The last joint of every digit in a robotic hand is turned through a right-angle gear pair. This is the driven gear, fixed to the fingertip's aluminium bracket.

- Mate: a pinion with 14 straight bevel teeth, module 0.5, pressure angle 25°, axes crossing at 90°. The ratio is 1:1.5.
- Datum: the point where the axes cross, with x along the gear's own axis.
- The bracket's arm spans x = 4.2 to 5.6. It has a 6 mm reamed seat and a keyway 2 mm wide that reaches 3.8 mm from the axis.
- Outside the arm, at x = 5.8, stands the face of a fixed bush with a 3 mm bore. The gear or the arm has to run against it.
- A 3 mm pin passes through.
- The bracket leaves a space 11.8 mm across for the teeth.
- Torque 0.135 N m lasting and 0.32 N m at the peak, both ways, greased.
- 750 a year. The shop can't cut bevel teeth.

14 × 1.5 gives 21 teeth. At a mean radius of about 4.5 mm the peak puts 0.32 / 0.0045 = 71 N on them, and with teeth this small the flanks must be hard. The shop can't generate bevel teeth, and 750 a year of a piece this size carries a tool. So I have it metal injection moulded in case-hardening steel. The pilot is milled, the gear is case-hardened, and the bore is ground last, because moulding and hardening both move it.

The teeth are trimmed to 11 mm across, 0.4 mm inside the space all round. Their roots are rounded.

The pilot is 5.98 mm and fills the 1.4 mm arm. A key 1.96 mm wide, moulded in one with it, reaches 3.7 mm out. At the peak it carries about 98 N on 1.2 mm², or 80 MPa against the aluminium. Retaining compound takes up its play, since the joint turns both ways. A 4 mm boss goes on to x = 5.75 and runs against the bush, so hard steel rubs there and not the aluminium arm.

CAD program (CadQuery, mm):

```python
"""Tip gear. The axes cross at the origin; the gear's own axis, x in the brief, is z here, and the key points to +x."""

import math
import cadquery as cq

GEAR_MODULE, TEETH, PRESSURE_ANGLE, BACKLASH = 0.5, 14, 25, 0.06
GEAR_TOE = 2.3
GEAR_BACK = 4.2
KEY_WIDTH, KEY_TO, KEY_PLAY, KEY_ROOT, PILOT_PLAY = 2, 3.8, 0.1, 2.3, 0.01
SEAT_D = 6
SLIP = 0.02
RUN = 0.04
END_PLAY = 0.05
PIN_D = 3
FORK_IN = 5.8
FORK_PLAY = 0.2
THRUST_FACE, THRUST_D = FORK_IN - END_PLAY, 4  # the bosses that run against a bush
TIP_TEETH = 21
TIP_GEAR_D = 11


def polar(radius, angle):
    return (radius * math.cos(math.radians(angle)), radius * math.sin(math.radians(angle)))


def tooth_outline(z, teeth, mate):
    """Spherical involute teeth with round roots, for a mate at right angles, cut by the plane at z."""
    pitch, distance = math.atan2(teeth, mate), GEAR_MODULE * math.hypot(teeth, mate) / 2
    base = math.asin(math.sin(pitch) * math.cos(math.radians(PRESSURE_ANGLE)))
    tip, foot, root = (pitch + math.atan(height * GEAR_MODULE / distance) for height in (1, -1, -1.25))

    def involute(cone):
        return math.acos(min(math.cos(cone) / math.cos(base), 1)) / math.sin(base) - math.acos(min(math.tan(base) / math.tan(cone), 1))

    def point(cone, side, tooth):
        half = math.pi / 2 / teeth - BACKLASH / 2 / GEAR_MODULE / teeth + involute(pitch) - involute(max(cone, base))
        return cq.Vector(*polar(z * math.tan(cone), 360 * tooth / teeth + side * math.degrees(half)), z)

    cones = [foot, (foot + pitch) / 2, pitch, (pitch + tip) / 2, tip]
    edges = []
    for k in range(teeth):
        edges += [
            cq.Edge.makeSpline([point(c, -1, k) for c in cones]),
            cq.Edge.makeLine(point(tip, -1, k), point(tip, 1, k)),
            cq.Edge.makeSpline([point(c, 1, k) for c in reversed(cones)]),
            cq.Edge.makeThreePointArc(point(foot, 1, k), point(root, 0, k + 0.5), point(foot, -1, k + 1)),
        ]
    return cq.Wire.assembleEdges(edges)


# the toothed cone, turned down to the outside diameter
teeth = cq.Solid.makeLoft([tooth_outline(z, TIP_TEETH, TEETH) for z in (GEAR_TOE, GEAR_BACK)], True)
blank = (
    cq.Workplane("XY")
    .circle(TIP_GEAR_D / 2)
    .extrude(10, both=True)
    .rotate((0, 0, 0), (0, 0, 1), 180 / TIP_TEETH)
)
gear = cq.Workplane(obj=teeth).intersect(blank)

# the seat, with a flat at the key's root, and the key
back = cq.Workplane("XY", origin=(0, 0, GEAR_BACK))
seat_length = FORK_IN - FORK_PLAY - GEAR_BACK
seat = (
    back.circle(SEAT_D / 2 - PILOT_PLAY)
    .extrude(seat_length)
    .cut(back.center(KEY_ROOT, 0).box(SEAT_D, SEAT_D, seat_length, centered=(False, True, False)))
    .union(back.box(KEY_TO - KEY_PLAY, KEY_WIDTH - RUN, seat_length, centered=(False, True, False)))
)
thrust = back.circle(THRUST_D / 2).extrude(THRUST_FACE - GEAR_BACK)

result = (
    gear.union(seat)
    .union(thrust)
    .faces(">Z")
    .workplane(origin=(0, 0, 0))
    .hole(PIN_D + SLIP)
)
```
